- Soft cover on a rail that carries an aircraft's landing gear and camera. Cord lashes the rail to a second, covered rail above it, and the covers keep rotor vibration from crossing.
- Rail: 12 mm round tube. The cover fills the 115 mm between a square box on the rail and the rail's end, where an 18 mm plug closes it.
- The upper rail's cover is 20 mm across, with its axis 19 mm above this one's. The two covers lie against each other over at least 54 mm. The upper rail has a square box too, about 4 mm above this rail's box.
- A 3.5 mm cord passes square through rail and cover, 48 mm from the box at the front end of a rail and 40 mm at the rear end. One pattern should serve both ends.
- In a hard landing the covers press together with about 35 N each.
- Dry outdoor use. Four in all, for one aircraft.

Only something soft between the two rails will keep vibration out, so this is a length of foam tube, cut to 115 mm, with a 12 mm bore to suit the rail.

The outside diameter decides whether the two covers touch. The upper cover's surface lies 9 mm from this rail's axis. At 20 mm across, this sleeve reaches 10 mm, so the lashing squeezes the pair by 1 mm and they stay in contact. The 4 mm walls keep the metal apart only if the foam is firm enough. In a hard landing the boxes would meet before the tubes do. Squeezed by 3 mm in all, the covers flatten against each other over a band 10.5 mm wide and 54 mm long, about 570 mm². There 35 N makes 62 kPa, at a mean squeeze of about a quarter. So the foam must be closed-cell rubber, EPDM or neoprene, that takes 65 to 90 kPa at 25% squeeze. That leaves about 2 mm between the boxes; soft upholstery foam would let them strike.

The cord runs through the rail itself, so the foam needs holes too. I make two 4 mm cross holes, at 40 and 48 mm from the box end. Only one is used on any sleeve, but the same piece then fits front and rear, and nobody can mount the wrong one.

The part in OpenSCAD (millimetres):

```openscad
// Long foam sleeve.

$fn = 96;

RAIL_D = 12;
FOAM_D = 20;
BOX_L = 64;
LOWER_RAIL_L = 294;
GIMBAL_X = 4;  // the undercarriage's rails and the gimbal sit this far aft
LASHING_X = 76;
CORD_HOLE = 4;  // one turn of each lashing is threaded through both rails
LOWER_CORDS = [-LASHING_X - GIMBAL_X, LASHING_X - GIMBAL_X];
eps = 0.01;

module plain_tube(outside, inside, length) {
    difference() {
        cylinder(d = outside, h = length);
        translate([0, 0, -eps])
            cylinder(d = inside, h = length + 2 * eps);
    }
}

// From the box's end. A sleeve fits either end of its rail.
function cord_holes(cords) = [for (x = cords) abs(x) - BOX_L / 2];

rail_length = LOWER_RAIL_L;
cords = LOWER_CORDS;

module sleeve() {
    difference() {
        plain_tube(FOAM_D, RAIL_D, (rail_length - BOX_L) / 2);
        for (z = cord_holes(cords))
            translate([0, 0, z])
                rotate([0, 90, 0])
                    cylinder(d = CORD_HOLE, h = 2 * FOAM_D, center = true);
    }
}

sleeve();
```
